The rear half of a humanoid exhibit's torso skin, about 340 mm high and 370 mm wide. It comes off for service. Depths are behind the neck's axis, heights above the torso's bottom edge.

- Front half: meets it in the plane of the neck's axis. It takes 4.2 mm tapping screws 108 mm to each side at 306 high, and 118 mm at 34 high.
- Frame plate inside: rear face 66 mm deep, M4 threads 102 mm to each side, at 129 and 269 high.
- Passing through: a 76 mm neck housing on the axis, a 60 mm square spine centred 28 mm deep, and 38 mm shoulder shafts at 251 high with cables beside them.
- Two 22 mm key switches, 90 mm to each side at 69 high, worked from behind.
- Two 100 W motors inside need air, without a fan.
- Painted; ten a year.

This is a double-curved shell with deep screw posts, wanted ten times a year. Sintering in PA12 needs no tool and gives the posts for nothing. It is then filled, primed and painted.

The wall is 3 mm. The flanks start at 8 mm, because a 5 mm dish round each arm opening is cut into them.

All screws go in from behind. Four 13 mm posts run to the front half, with 9 mm bores for head and driver that stop 4 mm short of the seam. Four 14 mm bosses stand on the frame plate and also keep a 4 mm floor under the screw heads.

Each key switch needs a flat seat on a curved back, so it stands in a 34 mm well with a 4 mm floor. Eleven slots, 120 × 5 mm, let air in low down and out beside the motors. The neck opening is 80 mm.

The model, in CadQuery:

```python
"""Torso back. X points forward and Z up from the floor; the neck's axis is at x = 8, the torso's bottom edge at z = 816."""

import math
import cadquery as cq

WALL = 3
SEAM = 0.2                   # half of the gap at a seam
CONTROL_HOLE = 22.3
SPINE = 60
SPINE_X = -20
SPINE_REAR = SPINE_X - SPINE / 2
BACK_SHEET = 8
BACK_BOSSES = [(y, z) for y in (-102, 102) for z in (945, 1085)]
AXIS_X = 8                   # neck and shoulders stand in this plane, and so does the torso's seam
TORSO_LOW, TORSO_HALF = 816, 195
TORSO_PROFILE = [(-10, 1154), (45, 1147), (95, 1116), (128, 1068), (152, 1000), (166, 925), (163, 860), (140, 795), (20, 765),
                 (-62, 795), (-86, 900), (-110, 1020), (-104, 1103), (-62, 1145)]  # x, z in the middle
TORSO_TAPER, TORSO_DROOP = 0.35, 36
FLANK_LOW, FLANK_HIGH = (148, 830), (186, 1110)  # y, z of the flat flank
FLANK_DISH = [(-38, 842), (-56, 930), (-68, 1030), (-52, 1096), (-14, 1114), (30, 1098), (70, 1052), (100, 990), (115, 915), (100, 842), (25, 830)]
ARM_HOLE = [(-20, 1016, 12), (26, 1016, 10), (36, 1046, 6), (68, 1046, 8), (48, 1086, 25), (-20, 1094, 20)]  # x, z and corner radius
TORSO_POSTS = [(y * side, z) for side in (-1, 1) for y, z in ((108, 1122), (118, 850))]
NECK_DISH_AT, NECK_DISH = (52, 0, 1170), (135, 112, 62)
RELEASE_AT, RELEASE_FACE, RELEASE_WALL, RELEASE_WELL = (90, 885), -70, 4, 34   # y, z of the key switch that frees each arm's brake, sunk in the back
RELEASES = [(side * RELEASE_AT[0], RELEASE_AT[1]) for side in (-1, 1)]
SILL = (167, 1012.5, 8)      # y, z and size of the round sill on which the looms slide through an arm hole
CLEAR = {1.6: 1.8, 2: 2.4, 2.5: 2.9, 3: 3.4, 4: 4.5, 5: 5.5, 6: 6.6, 8: 9, 10: 11}


def rods(d, x, places, length):
    """Round rods along X from the plane at x; a negative length runs backward."""
    return cq.Workplane("YZ", origin=(x, 0, 0)).pushPoints(places).circle(d / 2).extrude(length)


def inset(places, by):
    """An outline that runs clockwise, moved inward."""
    out = []
    for a, p, b in zip(places[-1:] + places, places, places[1:] + places[:1]):
        du, dv = b[0] - a[0], b[1] - a[1]
        out.append((p[0] + by * dv / math.hypot(du, dv), p[1] - by * du / math.hypot(du, dv)))
    return out


def loop(points):
    """A smooth closed wire through the points, evenly parametrised."""
    spline = cq.Edge.makeSpline(points, periodic=True, parameters=list(range(len(points) + 1)))
    return cq.Wire.assembleEdges([spline])


def egg(at, radii):
    """An ellipsoid with its poles on Y."""
    a, b, c = radii
    sphere = cq.Solid.makeSphere(1, angleDegrees1=-90, angleDegrees2=90)
    return sphere.transformGeometry(cq.Matrix([[0, a, 0, at[0]], [0, 0, b, at[1]], [c, 0, 0, at[2]], [0, 0, 0, 1]]))


def torso_form(wall):
    """The barrel of the torso, lofted from flank to flank."""
    sections = []
    for k in range(-3, 4):
        f = k / 3
        narrow, droop = 1 - TORSO_TAPER * f * f, TORSO_DROOP * f ** 4
        places = [(x * narrow, z - droop * (z - TORSO_LOW) / 340) for x, z in TORSO_PROFILE]
        places = inset(places, wall * math.hypot(1, 0.55 * f))
        places = places[8:] + places[:8]
        sections.append(loop([cq.Vector(x, f * TORSO_HALF, z) for x, z in places]))
    return cq.Workplane(obj=cq.Solid.makeLoft(sections))


def flank(z):
    (y0, z0), (y1, z1) = FLANK_LOW, FLANK_HIGH
    return y0 + (y1 - y0) * (z - z0) / (z1 - z0)


def between_flanks(wall, low):
    corners = [(side * (flank(z) - wall), z) for side, z in ((-1, low), (1, low), (1, 1160), (-1, 1160))]
    return cq.Workplane("YZ", origin=(-150, 0, 0)).polyline(corners).close().extrude(350)


def flank_dish(side):
    rims = [[cq.Vector(x, side * (flank(z) - deep), z) for x, z in inset(FLANK_DISH, by)] for deep, by in ((-1, -2), (5, 10))]
    return cq.Solid.makeLoft([loop(r) for r in rims])


def arm_hole(y):
    hole = cq.Workplane("XZ", origin=(0, y, 0)).polyline([(x, z) for x, z, r in ARM_HOLE]).close().extrude(-40)
    for x, z, r in ARM_HOLE:
        hole = hole.edges(cq.selectors.NearestToPointSelector((x, y + 20, z))).fillet(r)
    return hole


def torso_shell():
    room = (
        torso_form(WALL)
        .intersect(between_flanks(WALL + 5, TORSO_LOW + WALL))
        .cut(egg(NECK_DISH_AT, [r + WALL for r in NECK_DISH]))
        .cut(rods(13, -150, TORSO_POSTS, 350))
        .cut(rods(14, SPINE_REAR - BACK_SHEET, BACK_BOSSES, -80))
        .cut(rods(RELEASE_WELL + 2 * WALL, RELEASE_FACE + RELEASE_WALL, RELEASES, -40))
    )
    shell = (
        torso_form(0)
        .intersect(between_flanks(0, TORSO_LOW))
        .cut(egg(NECK_DISH_AT, NECK_DISH))
    )
    for side in (-1, 1):
        shell = shell.cut(flank_dish(side))
    shell = shell.cut(room)
    for y in (-200, 160):
        shell = shell.cut(arm_hole(y))

    sill_x = ARM_HOLE[0][0] + 2
    sills = rods(SILL[2], sill_x, [(side * SILL[0], SILL[1]) for side in (-1, 1)], ARM_HOLE[1][0] - sill_x)
    neck = cq.Workplane("XY", origin=(AXIS_X, 0, 1100)).circle(80 / 2).extrude(40)
    rear = SPINE_REAR - 4
    bottom = (
        cq.Workplane("XY", origin=(rear, 0, TORSO_LOW - 1))
        .box(125 - rear, 140, 6, centered=(False, True, False))
        .edges("|Z").fillet(12)
    )
    return shell.union(sills).cut(neck).cut(bottom)


face = SPINE_REAR - BACK_SHEET
rear_half = cq.Workplane("XY", origin=(-200, -200, 800)).box(AXIS_X - SEAM + 200, 400, 400, centered=False)
vents = (
    cq.Workplane("XY", origin=(-100, 0, 2.5))
    .pushPoints([(0, 0, z) for z in (*range(890, 950, 12), *range(1022, 1094, 12))])
    .box(60, 120, 5)
)  # vents: in below, out by the motors

result = (
    torso_shell()
    .intersect(rear_half)
    .cut(rods(CLEAR[4], AXIS_X, TORSO_POSTS, -6))
    .cut(rods(9, AXIS_X - SEAM - 4, TORSO_POSTS, -130))
    .cut(rods(CLEAR[4], face, BACK_BOSSES, -6))
    .cut(rods(9, face - 4, BACK_BOSSES, -80))
    .cut(rods(RELEASE_WELL, RELEASE_FACE, RELEASES, -40))
    .cut(rods(CONTROL_HOLE, RELEASE_FACE, RELEASES, RELEASE_WALL))
    .cut(vents)
)
```
